The electronics sit in a sealed box, with a gasket under its lid and sealed cable glands, behind an opening in the tractor's tail, and a grower must get at the fuses there. Design the panel that closes it. The opening is 550 mm wide and 400 mm high, and open at its lower edge. Take the middle of that edge as the datum. The tail wall has M5 threads at ±287 mm, at heights of 40, 205 and 370 mm. The hood's rim stands 6 mm behind the wall's face, and panel and screw heads should not stick out past it. The hood's roof is 445 mm above the datum. The units inside give off some 50 W, and the box needs air through the panel to carry it off. Mud and spray from the implement hit it. One on each tractor, so 30 a year.

A flat sheet does it, with no folds. It is 600 x 425 mm, so it laps the wall by 25 mm at both sides and the top, and stays 20 mm under the roof. The lower edge lies level with the opening.

With 2 mm of DC01 and 2.75 mm button heads, it takes 4.75 of the 6 mm behind the wall's face, so nothing of it sticks out past the hood's rim.

Air passes through twelve slots of 220 x 13 mm, in two columns of six: 0.034 m2 in all. Spray passes through them too, and the box's gasket and glands keep it from the electronics. The slots are long and low, so the sheet keeps unbroken strips of 40 mm between the rows.

Six screws in 5.5 mm holes hold it, and one key takes it off. It is cut in one pass and powder coated.

CAD program (build123d, mm):

```python
"""Tail panel. Comes off for the fuses and the control board.

z is up from the ground, and the middle of the opening's lower edge is at (0, 0, 1235). The wall's face is y = 0, and +y points rearward.
"""

from build123d import *

SIDES = (-1, 1)  # right, left
CUT = Mode.SUBTRACT
CLEAR = {3: 3.4, 4: 4.5, 5: 5.5, 6: 6.6, 8: 9, 10: 11, 12: 13.5, 14: 15.5, 16: 17.5, 20: 22}


def paired(*points):
    """The points and their mirror images across the centre line."""
    return [(s * u, v) for u, v in points for s in (SIDES if u else (1,))]


SKIN = 2
BROW_SLOT = (220, 13)
BROW_SLOT_X = 155
BROW_SLOT_PITCH = 53.5
TAIL_WALL_Z = 1235
TAIL_PANEL = (600, 425)
TAIL_SCREWS = paired((287, 1275), (287, 1440), (287, 1605))


def holes(points, d):
    """Cuts round holes in the open sketch."""
    with Locations(*points):
        Circle(d / 2, mode=CUT)


middle = TAIL_WALL_Z + TAIL_PANEL[1] / 2
with BuildPart() as panel:
    with BuildSketch(Plane.XZ):
        with Locations((0, middle)):
            RectangleRounded(*TAIL_PANEL, 20)
            with GridLocations(2 * BROW_SLOT_X - 40, BROW_SLOT_PITCH, 2, 6):
                SlotOverall(*BROW_SLOT, mode=CUT)
        holes(TAIL_SCREWS, CLEAR[5])
    extrude(amount=-SKIN)

result = panel.part
```
